The underside of a six-rotor drone's hub is one plate that carries the payload and a strapped-on battery. Six arm clamps, 38 mm wide and ending at radius 118 mm from the hub's centre, meet it at 30° from the forward x axis and every 60° on. Each has two M3 screws at radius 111 mm, 14.5 mm to either side of its centre line. At radius 84 mm, equally far out to the sides, a 3.1 mm pip locates it on one side, and on the other the four arms with landing legs (all but those at 90° and 270°) get a third screw. Board patterns of 30.5 mm for M3 are wanted at x = 0 and ±83 mm, and a camera bracket takes two M3 screws at x = 123 mm, 30.5 mm apart. The battery is 60 mm wide, lies along x and is held by a 25 mm strap. Users tie on other small loads. In a 2 g turn payload and battery pull with 84 N, while thrust pulls each clamp outward with about 145 N. The yearly need is 200, for outdoor use.

I use 2 mm 5052-H32 sheet, laser-cut, deburred and powder coated. Spread over a solid disc held at radius 111 mm, 84 N would cause about 8 MPa. That leaves room for windows, though the pierced plate still needs a load test.

Five windows of 22 x 28 mm run along the middle at a pitch of 41.5 mm, with 19.5 mm webs between them. Four slanted windows lighten the areas to the sides. Two slots of 29 x 6 mm, 64 mm apart, pass the strap close to the battery's edges.

The front tab reaches x = 132 mm, which leaves 7.3 mm of metal ahead of the camera holes; the rear tab matches it. Of twenty spare 3 mm holes, thirteen take ties and small payloads; the other seven are covered by the clamps. The screw holes are 3.4 mm.

The part in CadQuery (millimetres):

```python
"""Belly plate, drawn upside down: z = 0 is its face toward the hub, and z points down in flight."""

from math import cos, radians, sin
import cadquery as cq

ARM_ANGLES = (30, 90, 150, 210, 270, 330)
LEG_ANGLES = (30, 150, 210, 330)
RIM_R = 118  # centre to the end of a plate's lobe
M3_CLEAR = 3.4
PLATE_T = 2
LOBE_W = 38
KNEES = ((34, 98.5), (75, 74.5))  # the scallop beside a legless arm
KNEE_R, CORNER_R = 25, 1.5
NOTCH_X = 105.5  # root of a tab
TAB_W = 55
BELLY_TAB_X = 132
SADDLE_BOLT_R = (84, 111)
SADDLE_BOLT_SPAN = 29
CENTRE_LINE_R = 56  # a spare hole behind each legless arm
WINDOW_L, WINDOW_W, WINDOW_PITCH, WINDOW_R = 22, 28, 41.5, 1
SLANT_WINDOW, SLANT_R = ((8.5, 48), (19, 42), (37, 42), (57, 70), (23, 70)), 3
STRAP_L, STRAP_W, STRAP_Y = 29, 6, 32
STACK = 30.5  # standard flight-stack pattern, M3
STACK_X = (-2 * WINDOW_PITCH, 0, 2 * WINDOW_PITCH)
CAMERA_X = 123
SPARE_HOLE = 3
SPARE_HOLES = ((-63, 5), (-50.5, 18), (-58, 30), (-26.5, 31.5), (-5, -24.5), (-32.5, -26), (-63, -26),
               (-51, -38), (-58, -50), (-66, -63), (-43, -77), (-67, 42))


def turned(x, y, angle):
    c, s = cos(radians(angle)), sin(radians(angle))
    return x * c - y * s, x * s + y * c


def quartered(points):
    """A quarter's points, mirrored about both axes into a closed ring."""
    half = [*points, *((-x, y) for x, y in reversed(points))]
    return [*half, *((-x, -y) for x, y in half)]


def rounded_windows(points, length, width):
    """Cutters for round-cornered windows centred on the points."""
    return (
        cq.Workplane("XY")
        .pushPoints(points)
        .rect(length, width)
        .extrude(PLATE_T)
        .edges("|Z")
        .fillet(WINDOW_R)
    )


SADDLE_HOLES = [(r, side * SADDLE_BOLT_SPAN / 2) for r in SADDLE_BOLT_R for side in (-1, 1)]


def in_scallop(edge):
    """Whether an upright edge lies between the lobes, where the knees are."""
    return LOBE_W / 2 + 5 < abs(edge.Center().x) < 90


def plate_blank(tab_x):
    """The outline with six lobes and two tabs, the clamps' holes, and three board patterns round their windows."""
    lobe = [turned(RIM_R, side * LOBE_W / 2, LEG_ANGLES[0]) for side in (-1, 1)]
    corners = [(tab_x, TAB_W / 2), (NOTCH_X, TAB_W / 2), *lobe, *reversed(KNEES), (LOBE_W / 2, RIM_R)]
    saddle_points = [turned(x, y, angle) for angle in ARM_ANGLES for x, y in SADDLE_HOLES]
    stack_points = [(x + i * STACK / 2, j * STACK / 2) for x in STACK_X for i in (-1, 1) for j in (-1, 1)]
    return (
        cq.Workplane("XY")
        .polyline(quartered(corners))
        .close()
        .extrude(PLATE_T)
        .edges("|Z")
        .filter(in_scallop)
        .fillet(KNEE_R)
        .edges("|Z")
        .filter(lambda e: not in_scallop(e))
        .fillet(CORNER_R)
        .cut(rounded_windows([(x, 0) for x in STACK_X], WINDOW_L, WINDOW_W))
        .pushPoints(saddle_points + stack_points)
        .circle(M3_CLEAR / 2)
        .cutBlind(PLATE_T)
    )


slanted = (
    cq.Workplane("XY")
    .polyline(SLANT_WINDOW)
    .close()
    .extrude(PLATE_T)
    .edges("|Z")
    .fillet(SLANT_R)
    .mirror("YZ", union=True)
    .mirror("XZ", union=True)
)
plate = plate_blank(BELLY_TAB_X).cut(slanted)

# Two more windows make a row of five
plate = plate.cut(rounded_windows([(-WINDOW_PITCH, 0), (WINDOW_PITCH, 0)], WINDOW_L, WINDOW_W))

# Slots for the strap of the belly battery
plate = plate.cut(rounded_windows([(0, -STRAP_Y), (0, STRAP_Y)], STRAP_L, STRAP_W))

# Camera bracket on the front tab
plate = (
    plate.pushPoints([(CAMERA_X, -STACK / 2), (CAMERA_X, STACK / 2)])
    .circle(M3_CLEAR / 2)
    .cutBlind(PLATE_T)
)

# Spare holes for ties and payload
spare_points = [
    *(turned(SADDLE_BOLT_R[0], 0, angle) for angle in ARM_ANGLES),
    (0, CENTRE_LINE_R),
    (0, -CENTRE_LINE_R),
    *SPARE_HOLES,
]
plate = plate.pushPoints(spare_points).circle(SPARE_HOLE / 2).cutBlind(PLATE_T)

result = plate
```
